A micropipette's volume screw must turn its counter, yet be uncoupled for calibration when a fork, 1.2 mm thick and 7.9 mm across inside, pulls the connecting part down 2.2 mm. With the counter's floor as z = 0, that part runs in bearings of 9.0 mm at z = -4 to 0 and 8.0 mm at 26.8 to 28.8, carries three loose wheels with 9.05 mm bores from 0.6 to 16.4, and drives a fourth, whose bore narrows from 9.0 to 8.8 mm and ends in 50 internal splines, 8.88 by 8.12 mm, at 24.6 to 26.8. The screw is 5.4 mm across with flats 4.4 mm apart on its lowest 21.7 mm, and its end travels between z = 5.5 and 18.5; the fork's upper face is at -2.2 when coupled, and the plunger below reaches -6.9, save for its rod, 2.5 mm across with a 4.2 mm collar under the screw's end, which runs up through the connecting part and the screw. Expect 40 N·mm at most, 121 °C steam and 20,000 a year.

Coupling, bearing and wheel axle are combined in one sleeve, injection moulded in glass-filled PPS, which stays stiff and round in steam.

The body is 8.92 mm across, 0.04 mm a side under its bearing. A 1.4 mm groove near the foot takes the fork, which can lift and lower the sleeve while it turns. The foot ends at z = -4.5, so it still clears the plunger when pulled down.

Inside, two flats 4.45 mm apart grip the screw over 5.5 mm, from z = 21 to 26.5. That stretch stays on the screw's flats at both ends of its travel, coupled or not. The 0.05 mm of play lets the sleeve turn about 1.8°, a quarter of a 7.2° division.

The upper end steps down to a 7.92 mm journal with 50 splines at its root, one to a division. They are tapered over their last 0.5 mm and slip back between the wheel's teeth. Pulled down, the journal just leaves its bearing, and a 0.5 mm taper on its end leads it back in.

The model, in CadQuery:

```python
"""Clutch sleeve. The wheels turn on it; its stepped nose picks them up, and runs in the frame's ceiling.

The model's z = 0 is the sleeve's foot, 4.5 mm below the counter's floor. In the sizes that end in _Z, the counter's floor is at 31.
"""

from math import cos, radians, sin
import cadquery as cq

RUN = 0.04  # a side, in the counter's bearings
PLATE = 2
COUNTER_TOP_Z = 57.8
FLOOR_BEARING = 9
CEILING_BEARING = 8
FINE_GEAR_H, FINE_DRUM_H, TICKS = 1, 8.2, 50
CLICK_H = 1.2
FINE_Z = COUNTER_TOP_Z - CLICK_H - FINE_DRUM_H - FINE_GEAR_H
SLEEVE_R, SLEEVE_Z, SLEEVE_TOP_Z = FLOOR_BEARING / 2 - RUN, 26.5, COUNTER_TOP_Z + PLATE
SPLINE_R, SPLINE_DEPTH, SPLINE_Z, SPLINE_POINT = 4.38, 0.38, 55.6, 0.5  # one spline to a tick
NOSE_Z = SPLINE_Z - 0.2
DRIVE_Z, DRIVE_TOP_Z, FLATS_PLAY = 52, 57.5, 0.05
FORK_Z = 27.6
FORK_T = 1.2
GROOVE_R = 3.85
SWITCH_TRAVEL = 2.2
SHANK_D = 5.4
FLATS = 4.4


def polar(r, angle):
    return r * cos(radians(angle)), r * sin(radians(angle))


def star(count, inner, outer):
    """Fine serrations, with a gap on the x axis."""
    return [polar(outer if k % 2 else inner, 180 * k / count) for k in range(2 * count)]


def splines(grown, at_point):
    """The clutch's serration, grown by so much, and the flare or taper that points its teeth; at_point is its scale at their ends."""
    outline = star(TICKS, SPLINE_R - SPLINE_DEPTH + grown, SPLINE_R + grown)
    way = 1 if at_point < 1 else -1
    points = (
        cq.Workplane("XY")
        .polyline(outline).close()
        .workplane(offset=way * SPLINE_POINT)
        .polyline([(x * at_point, y * at_point) for x, y in outline]).close()
        .loft(ruled=True)
    )
    return cq.Workplane("XY").polyline(outline).close().extrude(-way * SWITCH_TRAVEL).union(points)


def flatted(d, across, height):
    return (
        cq.Workplane("XY")
        .circle(d / 2)
        .extrude(height)
        .intersect(cq.Workplane("XY").box(across, 2 * d, height, centered=(True, True, False)))
    )


groove, journal, hole = FORK_Z - 0.1, CEILING_BEARING / 2 - RUN, SHANK_D / 2 + 0.1
outline = [(3.06, SLEEVE_Z), (SLEEVE_R, SLEEVE_Z), (SLEEVE_R, groove), (GROOVE_R, groove), (GROOVE_R, groove + FORK_T + 0.2), (SLEEVE_R, groove + FORK_T + 0.2), (SLEEVE_R, FINE_Z),
           (SPLINE_R + 0.005, NOSE_Z), (journal, NOSE_Z), (journal, SLEEVE_TOP_Z - 0.5), (journal - 0.3, SLEEVE_TOP_Z), (hole + 0.1, SLEEVE_TOP_Z), (hole + 0.05, DRIVE_TOP_Z),
           (0, DRIVE_TOP_Z), (0, DRIVE_Z), (hole + 0.02, DRIVE_Z)]
body = (
    cq.Workplane("XZ")
    .polyline([(r, z - SLEEVE_Z) for r, z in outline]).close()
    .revolve(360, (0, 0, 0), (0, 1, 0))
)
sleeve = (
    splines(0, 0.9)
    .translate((0, 0, SPLINE_Z + SWITCH_TRAVEL - 0.1 - SPLINE_POINT - SLEEVE_Z))
    .cut(cq.Workplane("XY").circle(journal - 0.4).extrude(SLEEVE_TOP_Z))
    .union(body)
    .cut(flatted(2 * hole, FLATS + FLATS_PLAY, SLEEVE_TOP_Z))
)

result = sleeve
```
